Please design the end stop for the carriage of a ball-screw drive in a powered leg joint. Software normally halts the carriage first; this part catches it when that fails.

Measure from the screw's axis. The stop is glued under a flat roof, 30 mm wide, with walls 28 mm to one side and 33 mm to the other. The corner at the far wall has a 4.2 mm radius. The roof has an 18 mm hole round the screw. A turning collar, 14 mm across, reaches 2 mm below the roof there. A fixed 12 mm guide rod passes 21 mm from the screw, toward the far wall.

The carriage's face is 22 mm wide and reaches from 13 mm on the near side to 30.5 on the far side, with an 18 mm bore round the screw, open 4 mm deep, and a 14 mm bore round the rod. Its normal travel ends 3.0 mm from the roof at the knee, 3.9 at the hip. At the knee, a metal stop in the joint halts it for good 0.3 mm further on. It can arrive with 3.0 kN, centred on the screw. Greased, indoors; 400 a year.

With 3.0 mm between roof and carriage at the knee, a 3 mm sheet would just fill the gap there; at the hip 0.9 mm would stay free. That is too thick: glue adds about 0.1 mm and such sheet can run 0.3 mm over, so at the knee the carriage would press up to 0.4 mm into the pad in normal travel. The pad is therefore 2.5 mm thick (PAD_T), which keeps 0.1 mm free at the knee even then, and 1.0 mm at the hip. At the hip the pad catches the carriage. At the knee it doesn't, and that need is missed: the metal stop halts the carriage 2.7 mm from the roof, while pad and glue reach only 2.6 mm. Even the thickest sheet is squeezed just 0.2 mm there, too little to soften 3.0 kN. No other thickness mends this, as only 0.3 mm lies between normal travel and metal. For the pad to catch there too, the metal stop must come later, as far as the wearer's knee can safely bend back; until then it has to bear the 3.0 kN alone. This is asked of the joint's designer: 0.7 mm more travel of the carriage, if the wearer's knee allows it, would let the pad give 0.6 mm, a quarter of its thickness. The model below doesn't include the metal stop. Rubber softens the blow, and a flat piece cut from sheet needs no mould. It has to be nitrile rubber, as grease swells natural rubber.

The pad surrounds the screw, because the thrust acts there; a pad at the guide rod alone would tip the carriage. It is 22 mm wide like the carriage and starts at the carriage's edge, 13 mm from the screw. It ends 28.8 mm out on the other side, where the roof's corner radius begins, so it lies flat.

The screw's hole is 16 mm, which leaves 1 mm round the turning collar. The rod's hole is 12.5 mm, so the rod still passes when it is fitted after gluing. About 510 mm² is backed on both faces, so at the hip 3.0 kN presses it at 6 MPa. That is high for rubber, but it happens only when the software stop fails.

The part in OpenSCAD (millimetres):

```openscad
// Extension pad. Takes the carriage's thrust round the screw.
// The screw's axis stands at y = 62 and the guide rod's at y = 83; the upper face is glued to the roof.

$fn = 96;

screw_y = 62;
screw_d = 12;
guide_y = 83;
guide_d = 12;
carriage_half = 11;
pad_half = 7.8;  // clears the carriage at the knee, even with glue and the thickest sheet
pad_t = 2.5;
corner_r = 2;
eps = 0.01;

inner = screw_y - 13;
holes = [[guide_y, guide_d + 0.5], [screw_y, screw_d + 4]];

// The face inside an outline with rounded corners.
module rect(a0, a1, b0, b1, r) {
    translate([a0 + r, b0 + r])
        offset(r = r)
            square([a1 - a0 - 2 * r, b1 - b0 - 2 * r]);
}

module drill(y, d) {
    translate([0, y, -eps])
        cylinder(d = d, h = pad_t + 2 * eps);
}

difference() {
    linear_extrude(height = pad_t)
        rect(-carriage_half, carriage_half, inner, guide_y + pad_half, corner_r);
    for (hole = holes)
        drill(hole[0], hole[1]);
}
```
